A laboratory robot holds one microplate nest high above its deck on four posts. Two more posts of the same height carry a cable trough inside the body.

- Distance between the two supported faces: 78 mm, in both uses.
- Every neighbour has a hole for one M3 countersunk screw on the post's axis. The screws reach 4.5 to 6.1 mm past the faces.
- In the nest the axes stand 116 x 52 mm apart. A raised pad begins 4.6 mm from each axis.
- Load: 120 N downward on the nest while tips are seated, up to 49.5 mm off its middle along the 116 mm side.
- Wiped with mild detergent.
- 720 a year.

The off-centre load puts (58 + 49.5) / 116 = 93% of 120 N on two posts, or 56 N each. Strength hardly matters; equal length and square ends do, because they keep the plate level.

So this is a turned part, from 6.35 mm stainless bar whose outside stays as bought. Its radius of 3.2 mm clears the pad at 4.6 by 1.4 mm and leaves 1.7 mm of wall round an M3 thread. At the threaded section 56 N over 24.6 mm² is 2.3 MPa. Stainless 303 turns easily and needs no paint against damp cloths; it is passivated.

Both ends are alike: a blind M3 thread, 7 mm deep, takes the longest screw with 0.9 mm to spare. With no top or bottom, one piece serves nest and trough. A 0.3 mm bevel at each end keeps burrs off the faces that set the height.

CAD program (build123d, mm):

```python
"""High post."""

import math
from build123d import *

PITCH = {2: 0.4, 2.5: 0.45, 3: 0.5, 4: 0.7, 5: 0.8, 6: 1, 8: 1.25, 10: 1, 16: 1.5}  # M10 and M16 are fine threads
POST_D = 6.35
HIGH_POST_L = 78
POST_THREAD, POST_BEVEL = (3, 7), 0.3
UP = (0, 0, 1)
DOWN = (0, 0, -1)
RIGHT = (1, 0, 0)
REAR = (0, 1, 0)
CUT = Mode.SUBTRACT
ON_FLOOR = (Align.CENTER, Align.CENTER, Align.MIN)


def at(point, z=UP, x=None):
    """A place whose z, and x, point the given ways."""
    return Plane(point, x_dir=x or (REAR if abs(Vector(z).X) > 0.5 else RIGHT), z_dir=z).location


def contour(corners):
    """The face inside the corners (u, v), each with a radius if it has a third number."""
    edges, ends = [], []
    for k, (u, v, *radius) in enumerate(corners):
        here = Vector(u, v)
        if not any(radius):
            ends.append((here, here))
            continue
        back, on = [(Vector(*corners[n % len(corners)][:2]) - here).normalized() for n in (k - 1, k + 1)]
        half = math.acos(back.dot(on)) / 2
        reach = radius[0] / math.tan(half)
        ends.append((here + back * reach, here + on * reach))
        edges.append(Edge.make_three_point_arc(ends[-1][0], here + (back + on).normalized() * radius[0] * (1 / math.sin(half) - 1), ends[-1][1]))
    edges += [Edge.make_line(a[1], b[0]) for a, b in zip(ends, ends[1:] + ends[:1]) if (a[1] - b[0]).length > 1e-6]
    face = Face(Wire(edges))
    return face if face.normal_at().Z > 0 else -face


def turned(profile):
    """A body of revolution about z from corners (radius, z)."""
    return Solid.revolve(Plane.XZ * contour(profile), 360, Axis.Z)


def sink_holes(points, way, steps):
    """Holes of the section (diameter, depth), ... from each point along the way."""
    tool = turned([(0, steps[0][1]), *[(d / 2, deep) for d, deep in steps], *[(0, steps[-1][1])] * bool(steps[-1][0])])
    with Locations(*[at(tuple(p), tuple(way)) for p in points]):
        add(tool, mode=CUT)


def drill_point(d, deep):
    return [(d, deep), (0, deep + 0.3 * d)]


def tap(points, way, d, deep, blind=False):
    """A thread at its major diameter; a blind one has the tap drill's hole beyond it."""
    core = d - PITCH[d]
    sink_holes(points, way, [(d, 0), (d, deep), *([(core, deep), *drill_point(core, deep + 1.5 * PITCH[d] + 0.2)] if blind else [])])


length = HIGH_POST_L
d = POST_D
threads = POST_THREAD

with BuildPart() as rod:
    Cylinder(d / 2, length, align=ON_FLOOR)
    chamfer(rod.edges().filter_by(GeomType.CIRCLE), POST_BEVEL)
    tap([(0, 0, 0)], UP, *threads, blind=True)
    tap([(0, 0, length)], DOWN, *threads, blind=True)

result = rod.part
```
